This casing of a servo motor holds stator and front bearing and bolts to the machine. Distances in mm run rearward from the flange face; x and y start at the shaft axis.

- Machine: flange 80 square, spigot 70 h7 x 3, four M6 on a 90 circle on the diagonals, heads behind the flange.
- Stator: 76.04 across, from 29 to 71. Winding heads start at 20, radius 36.5. A groove in the top one, 2.5 wide, from 20 to 25.5, floor at radius 35.15, sets its angle.
- Resin is poured flange down round a 46 mandrel, which must seal ahead of the stator.
- Bearing: 47 x 14, from 3 to 17; 680 N radial, 100 N rearward.
- Seal carrier: pilot 62.97, nose 46.8, back face 0.3 before the flange face on a 47 x 1.5 O-ring; four M3 on a 56 circle, on x and y.
- Rear shield at 88: spigot 77.35 x 4 with O-ring; four M4 at ±35.5, ±24.3.
- -20 to 100 °C, water jets; 30,000 a year.

Flange, barrel and bearing hub in one piece need no joint between machine and stator, and die casting in A380 suits 30,000 a year. The seats are turned afterwards.

The barrel's radius is 39.9, which leaves 1.9 mm over the stator's 76 seat. Four ribs bring it out to the 80 square, and the side ribs have their full width from 48 mm back, to take the M4 screws. Behind the flange the corners sink to radius 38.3: an M6 head 10 across reaches in to radius 40, so it clears them by 1.7 mm, and the ribs' flanks by 1.5.

The bearing sits in a 56 mm hub against a shoulder with a 41 bore, which takes the rearward push. Eight gussets tie the hub to the wall; the four 5 mm ones stand behind the M3 holes. The hub's flat end, at 19.5, is the mandrel's sealing face. A 2 mm rib enters the winding head's groove with 0.25 mm play a side. The rear bore has a ramp, so the O-ring slides in unharmed.

CAD program (CadQuery, mm):

```python
"""Housing. z = 0 is the flange face and +Z points to the shaft end, so distances rearward are negative; +Y is up."""

import math
import cadquery as cq

FRAME = 80
HALF = FRAME / 2
DRAFT = 1.5  # degrees, on cast walls
EDGE_R = 1.2  # cast edges
ROOT_R, SMALL_ROOT_R = 1.5, 0.8  # cast inside corners
LEAD_IN, LEAD_IN_L = 0.3, 0.9  # chamfer on turned edges, and its length where a seal or a bearing slides over it
RAMP, RAMP_L = 0.5, 1.2  # mouth of a bore that takes an O-ring: 0.2 wider a side than the ring's crest
BARREL_R = 39.9
RIB_FLAT, RIB_HALF, RIB_EDGE = 21.3, 25.2, 38  # the four ribs: half their flat, half their width, height of their edges
LUG_FLAT, LUG_HALF, LUG_EDGE = 26, 28.1, 38.8  # the side ribs, where they hold the shield screws
HOUSING_L = 88
FLANGE_T, FLANGE_CORNER, FLANGE_CORNER_R, FLANGE_BREAK = 6.5, 5, 3, 0.5
SPIGOT_D, SPIGOT_H = 70, 3
MOUNT_PCD, MOUNT_HOLE, MOUNT_SEAT_D = 90, 6.6, 11.5
SCOOP_R, SCOOP_Z, SCOOP_END_Z = 38.3, -16, -28  # the corners sink to clear the mounting screws
LUG_Z, LUG_RAMP_L, LUG_RAMP_H = -48, 8, 6
RECESS_D = 63  # seat of the seal carrier
FRONT_WALL = 4
HUB_D, HUB_Z, SHOULDER_D = 56, -19.5, 41  # the front bearing's hub, and the bore of its shoulder
GUSSET_T, SCREW_GUSSET_T, GUSSET_Z = 3, 5, -15  # four of each; the thick ones take the seal carrier's screws
ROOM_R, ROOM_FRONT_R = 37.1, 35.2  # round the front winding heads
CLOCK_W = 2
CLOCK_Y = 35.4
CLOCK_GAP = 4.5
CHANNEL_R, CHANNEL_ANGLES, CHANNEL_FRONT_D, CHANNEL_REAR_D = 34, (33, 58), 7.2, 8.7  # they core out the ribs' corners
REGISTER_D, REGISTER_Z = 77.4, -83  # takes the shield's spigot
SHIELD_SCREW_X = 35.5
SHIELD_SCREW_Y = 24.3
GROOVE_W = 2
GROOVE_H = 1.2
M4 = 4
M4_PITCH = 0.7
M4_THREAD = 12
M4_DRILLED = 14
M3 = 3
M3_PITCH = 0.5
M3_THREAD = 7
M3_DRILLED = 8.5
DRILL_POINT = 140
FRONT_OD = 47
FRONT_W = 14
FRONT_BEARING_Z = -3
BEARING_PRESS = 0.01
CARRIER_BACK_Z = 0.3
CLAMP_PCD = 56
STACK_Z = -29
STATOR_D = 76
CAP_H = 9
SHIELD_Z = -HOUSING_L
FRONT_SEAT_D = FRONT_OD - BEARING_PRESS
FRONT_BEARING_END_Z = FRONT_BEARING_Z - FRONT_W
CARRIER_RING_Z = CARRIER_BACK_Z - GROOVE_H  # floor of the O-ring's recess round the carrier's nose
SLOPE = math.tan(math.radians(DRAFT))
RIB = (RIB_FLAT, RIB_HALF, RIB_EDGE)
LUG = (LUG_FLAT, LUG_HALF, LUG_EDGE)


def polar(radius, angle):
    return radius * math.cos(math.radians(angle)), radius * math.sin(math.radians(angle))


def corners(x, y):
    return [(x, y), (-x, y), (-x, -y), (x, -y)]


MOUNT_HOLES = corners(*polar(MOUNT_PCD / 2, 45))
CLAMP_SCREWS = [polar(CLAMP_PCD / 2, 90 * k) for k in range(4)]
SHIELD_SCREWS = corners(SHIELD_SCREW_X, SHIELD_SCREW_Y)


def turned(points, rounds=()):
    """A (radius, z) outline revolved about Z; rounds: (index of a corner, its radius)."""
    outline = cq.Sketch().polygon([*points, points[0]])
    for index, radius in rounds:
        outline = outline.reset().vertices(cq.NearestToPointSelector((*points[index], 0))).fillet(radius)
    return cq.Workplane("XZ").placeSketch(outline.reset()).revolve(360, (0, 0, 0), (0, 1, 0))


def copies(tool, points):
    """The tool repeated at each (x, y)."""
    return cq.Workplane("XY").pushPoints(points).eachpoint(lambda loc: tool.val().moved(loc))


def tapped_hole(size, pitch, thread, drilled):
    """A blind tapped hole from z = 0 down, with its tap drill and the drill's point."""
    core = (size - pitch) / 2
    point = core / math.tan(math.radians(DRILL_POINT / 2))
    return turned([(0, 0), (size / 2, 0), (size / 2, -thread), (core, -thread), (core, -drilled), (0, -drilled - point)])


def rib_corners(flat, half, edge):
    """One rib on +Y, with bevelled edges and drafted flanks."""
    root = HALF / 2
    right = [(half + (edge - root) * SLOPE, root), (half, edge), (flat, HALF)]
    return right + [(-x, y) for x, y in reversed(right)]


def rib_pair(one, other, turn=0):
    """Section through two opposite ribs: top and bottom, or the sides if turned by 90."""
    points = rib_corners(*one) + [(-x, -y) for x, y in rib_corners(*other)]
    return (
        cq.Sketch()
        .polygon([*points, points[0]], angle=turn)
        .vertices()
        .filter(lambda v: v.Center().Length > BARREL_R)
        .fillet(EDGE_R)
        .reset()
    )


def body_section(barrel_r, top, side):
    """The round barrel with its four ribs."""
    return (
        cq.Sketch()
        .circle(barrel_r)
        .face(rib_pair(top, RIB))
        .face(rib_pair(side, side, 90))
        .clean()
        .vertices()
        .filter(lambda v: abs(v.Center().Length - barrel_r) < 0.01)
        .fillet(ROOT_R)
        .reset()
    )


def flange_and_scoops():
    """The square plate and the body just behind it. The plate's back is a flat cone, for draft, with a level seat round each hole."""
    plate = turned([(0, 0), (FRAME, 0), (FRAME, (FRAME - SCOOP_R) * SLOPE - FLANGE_T + 0.1), (HALF / 2, (HALF / 2 - SCOOP_R) * SLOPE - FLANGE_T + 0.1), (0, -FLANGE_T)])
    body = cq.Workplane("XY").placeSketch(body_section(SCOOP_R, RIB, RIB)).extrude(SCOOP_Z)
    square = (
        cq.Workplane("XY")
        .rect(FRAME, FRAME)
        .extrude(SCOOP_Z)
        .edges("|Z")
        .chamfer(FLANGE_CORNER)
        .edges("|Z")
        .fillet(FLANGE_CORNER_R)
        .faces(">Z")
        .edges()
        .chamfer(FLANGE_BREAK)
    )
    seats = cq.Workplane("XY", origin=(0, 0, -FLANGE_T)).pushPoints(MOUNT_HOLES).circle(MOUNT_SEAT_D / 2).extrude(FLANGE_T / 2)
    return (
        plate.union(body)
        .edges()
        .filter(lambda e: -FLANGE_T - 1 < e.Center().z < 1 - FLANGE_T)
        .fillet(SMALL_ROOT_R)
        .intersect(square)
        .union(seats)
    )


def housing_skin():
    """The housing's cast outside, solid."""
    # the corners swell to the barrel's radius, quickly at first
    sections = []
    for share in (0, 0.25, 0.5, 0.75, 1):
        section = body_section(BARREL_R - (BARREL_R - SCOOP_R) * (1 - share) ** 2, RIB, RIB)
        sections.append(section.moved(cq.Location((0, 0, SCOOP_Z + share * (SCOOP_END_Z - SCOOP_Z)))))
    skin = flange_and_scoops().union(cq.Workplane("XY").placeSketch(*sections).loft())
    skin = skin.union(
        cq.Workplane("XY", origin=(0, 0, SCOOP_END_Z))
        .placeSketch(body_section(BARREL_R, RIB, RIB))
        .extrude(LUG_Z - SCOOP_END_Z)
    )
    # screw lugs and their ramps
    skin = skin.union(
        cq.Workplane("XY", origin=(0, 0, LUG_Z))
        .placeSketch(body_section(BARREL_R, RIB, LUG))
        .extrude(-HOUSING_L - LUG_Z)
    )
    for side in (1, -1):
        section = (
            rib_pair(LUG, LUG, 90)
            .push([(0, -side * HALF / 2)])
            .rect(2 * FRAME, FRAME - 2 * LUG_RAMP_H, mode="s")
            .reset()
            .faces()
            .val()
            .moved(cq.Location((0, 0, LUG_Z)))
        )
        ramp = cq.Solid.extrudeLinear(section, cq.Vector(0, -side * LUG_RAMP_H, LUG_RAMP_L))
        skin = skin.union(cq.Workplane(obj=ramp))
    return skin


def gusset(thickness):
    points = [(-thickness / 2, GUSSET_Z), (thickness / 2, GUSSET_Z), (thickness / 2 + 0.5, 1 - FRONT_WALL), (-thickness / 2 - 0.5, 1 - FRONT_WALL)]
    section = cq.Sketch().polygon([*points, points[0]]).vertices("<Y").fillet(1).reset()
    return cq.Workplane("YZ", origin=(HUB_D / 2 - 2, 0, 0)).placeSketch(section).extrude(ROOM_R - HUB_D / 2 + 3)


def clock_rib(play=0):
    """The rib on the wall that enters the top winding head's groove; play, 0 here, would enlarge it."""
    section = cq.Sketch().rect(CLOCK_W + 2 * play, 2 * CLOCK_W).vertices().fillet(CLOCK_W / 3).reset()
    return (
        cq.Workplane("XY", origin=(0, CLOCK_Y - play + CLOCK_W, STACK_Z + CLOCK_GAP - 4 * play))
        .placeSketch(section)
        .extrude(GUSSET_Z + 1 - STACK_Z - CLOCK_GAP, taper=-DRAFT)
    )


def is_gusset_root(edge):
    """Whether an edge joins a gusset to the hub, the floor or the wall: not a gusset's own long edge, nor a ring of the room."""
    z = edge.Center().z
    return z > GUSSET_Z - 0.01 and edge.geomType() != ("LINE" if z < GUSSET_Z + 2 else "CIRCLE")


def housing_room():
    """The cast hollow round the front bearing's hub, with its gussets and the stator's key, and a channel under each corner of the ribs."""
    hub, floor = HUB_D / 2, -FRONT_WALL
    room = turned([(0, STACK_Z), (ROOM_R, STACK_Z), (ROOM_R - 0.25, STACK_Z + CAP_H + 0.5), (ROOM_FRONT_R + 0.3, GUSSET_Z - 1), (ROOM_FRONT_R, floor), (hub + 0.6, floor), (hub, HUB_Z), (0, HUB_Z)], [(4, 1.5), (5, 1.5), (6, 1)])
    for k in range(8):
        room = room.cut(gusset(GUSSET_T if k % 2 else SCREW_GUSSET_T).rotate((0, 0, 0), (0, 0, 1), 45 * k))
    room = room.edges().filter(is_gusset_root).fillet(SMALL_ROOT_R)
    room = room.cut(clock_rib())
    channel = turned([(0, floor + 0.3), (CHANNEL_FRONT_D / 2, floor + 0.3), (CHANNEL_REAR_D / 2, SHIELD_Z - 1), (0, SHIELD_Z - 1)], [(1, ROOT_R)])
    for angle in CHANNEL_ANGLES:
        room = room.union(copies(channel, corners(*polar(CHANNEL_R, angle))))
    return room


def stator_seat_outline():
    """The shield's register and the stator's seat, from the rear face in, as (radius, z)."""
    register = REGISTER_D / 2
    return [(register + RAMP, SHIELD_Z), (register, SHIELD_Z + RAMP_L), (register, REGISTER_Z), (STATOR_D / 2, REGISTER_Z + 2), (STATOR_D / 2, STACK_Z)]


def front_seat_outline():
    """The O-ring's recess, the fixed bearing's seat and its shoulder, from the flange face in, as (radius, z)."""
    seat, shoulder = FRONT_SEAT_D / 2, SHOULDER_D / 2
    return [(seat + GROOVE_W, 0), (seat + GROOVE_W, CARRIER_RING_Z), (seat + LEAD_IN, CARRIER_RING_Z), (seat, CARRIER_RING_Z - LEAD_IN_L), (seat, FRONT_BEARING_END_Z), (shoulder, FRONT_BEARING_END_Z), (shoulder, HUB_Z)]


def make_housing():
    spigot = turned([(RECESS_D / 2, 0), (SPIGOT_D / 2, 0), (SPIGOT_D / 2, SPIGOT_H - LEAD_IN), (SPIGOT_D / 2 - LEAD_IN, SPIGOT_H), (RECESS_D / 2 + LEAD_IN, SPIGOT_H), (RECESS_D / 2, SPIGOT_H - LEAD_IN)])
    mount_holes = cq.Workplane("XY").pushPoints(MOUNT_HOLES).circle(MOUNT_HOLE / 2).extrude(-FLANGE_T)
    clamp_hole = tapped_hole(M3, M3_PITCH, M3_THREAD, M3_DRILLED)
    shield_hole = tapped_hole(M4, M4_PITCH, M4_THREAD, M4_DRILLED).rotate((0, 0, 0), (1, 0, 0), 180).translate((0, 0, SHIELD_Z))
    return (
        housing_skin()
        .union(spigot)
        .cut(housing_room())
        .cut(turned([(0, SHIELD_Z), *stator_seat_outline(), (0, STACK_Z)]))
        .cut(turned([(0, 0), *front_seat_outline(), (0, HUB_Z)]))
        .cut(mount_holes)
        .cut(copies(clamp_hole, CLAMP_SCREWS))
        .cut(copies(shield_hole, SHIELD_SCREWS))
    )


result = make_housing()
```
